Design the magnet body of a spring-applied brake inside a wheelchair hub motor.

- Datum: its pole face, 0.2 mm from a flat steel armature when the brake is shut, and up to 0.45 mm once the lining has worn.
- Back: rests at 13 mm on a housing with a 70.05 mm pilot, 2 mm deep. It must also cover the edge of a 22 mm bearing there, while a 10 mm shaft turns in the middle.
- Coil: 500 turns of 0.3 mm wire, 18 ohm. It gets 24 V, or 21 V from a flat battery, for 0.3 s to pull in, then 10 V (5.5 W) to hold; two leads leave backward.
- Springs: six, 5 mm outside (up to 5.24 when pressed), 9.2 mm long with the brake shut. Together they push 214 N, which the magnet must overcome.
- Four M3 screws pass through on a 62.5 mm circle, at 45° to the leads.
- Two M3 release screws slide through on the same circle, at 90° to the leads.
- A rotor of 73 mm bore turns round the front.
- Dry, up to 100 °C; 6,000 a year.

The body has to carry flux, so it is soft S235, turned from bar and zinc-plated.

A pocket from 40 to 55 mm diameter, 9 mm deep, gives 67 mm² for the coil; its bare copper fills 35. That leaves a 4 mm back. At its narrowest, 20 mm radius, it has 503 mm² and carries 0.8 mWb at 1.6 T. Through poles of 973 and 1,279 mm² that flux could pull about 460 N, twice the springs.

Wear leaves less to spare. At 100 °C and 21 V the coil draws 0.89 A, or 444 ampere-turns. Across 0.45 mm the air gaps alone hold it to 0.68 mWb and 340 N; iron and leakage leave about 260 N, against the 200 N that the springs then push: 1.3 times.

The 70 mm outside fits the pilot and clears the rotor by 1.5 mm. The 19 mm bore clears the shaft and covers 1.5 mm of the bearing's edge.

Springs and screws share the middle of the outer pole, so the spring pockets keep 1.1 mm of wall on both sides. The pockets are 5.3 mm wide, so a pressed spring can't wedge, and 9 mm deep: with the gap, that makes the 9.2 mm. The release screws get 4 mm holes, and the leads one of 4.5 mm through the back.

CAD program (OpenSCAD, mm):

```openscad
// Brake body.

$fn = 180;

BRAKE_D = 70;
BRAKE_BORE = 19;  // its bore shuts the tail bearing in
BRAKE_LENGTH = 13;
COIL_INNER_R = 20;
COIL_OUTER_R = 27.5;
POCKET_DEPTH = 9;
BRAKE_SCREW_R = 31.25;
LEAD_HOLE_D = 4.5;
PULL_HOLE_D = 4;
SPRING_POCKET_D = 5.3;
CLEARANCE_M3 = 3.4;

function polar(r, angle) = [r * cos(angle), r * sin(angle)];

function circle_of(r, count, start = 0) =
    [for (k = [0 : count - 1]) polar(r, start + 360 * k / count)];

SPACERS = circle_of(BRAKE_SCREW_R, 4, 45);
SPRINGS = circle_of(BRAKE_SCREW_R, 6);
PULL_SCREWS = circle_of(BRAKE_SCREW_R, 2, 90);
LEAD_HOLE = [[-(COIL_INNER_R + COIL_OUTER_R) / 2, 0]];

// Revolves a half section of (r, z) points about z.
module spin(points) {
    rotate_extrude() polygon(points);
}

module holes(places, d, z0, z1) {
    for (p = places)
        translate([p[0], p[1], z0]) cylinder(d = d, h = z1 - z0);
}

// A ring from radius r0 to r1, between the heights z0 and z1.
module ring(r0, r1, z0, z1) {
    spin([[r0, z0], [r1, z0], [r1, z1], [r0, z1]]);
}

r = BRAKE_D / 2;
difference() {
    spin([
        [BRAKE_BORE / 2, 0],
        [r, 0],
        [r, BRAKE_LENGTH - 0.5],
        [r - 0.5, BRAKE_LENGTH],
        [BRAKE_BORE / 2, BRAKE_LENGTH]
    ]);
    ring(COIL_INNER_R, COIL_OUTER_R, -1, POCKET_DEPTH);
    holes(SPRINGS, SPRING_POCKET_D, -1, POCKET_DEPTH);
    holes(SPACERS, CLEARANCE_M3, -1, BRAKE_LENGTH + 1);
    holes(PULL_SCREWS, PULL_HOLE_D, -1, BRAKE_LENGTH + 1);
    holes(LEAD_HOLE, LEAD_HOLE_D, 0, BRAKE_LENGTH + 1);
}
```
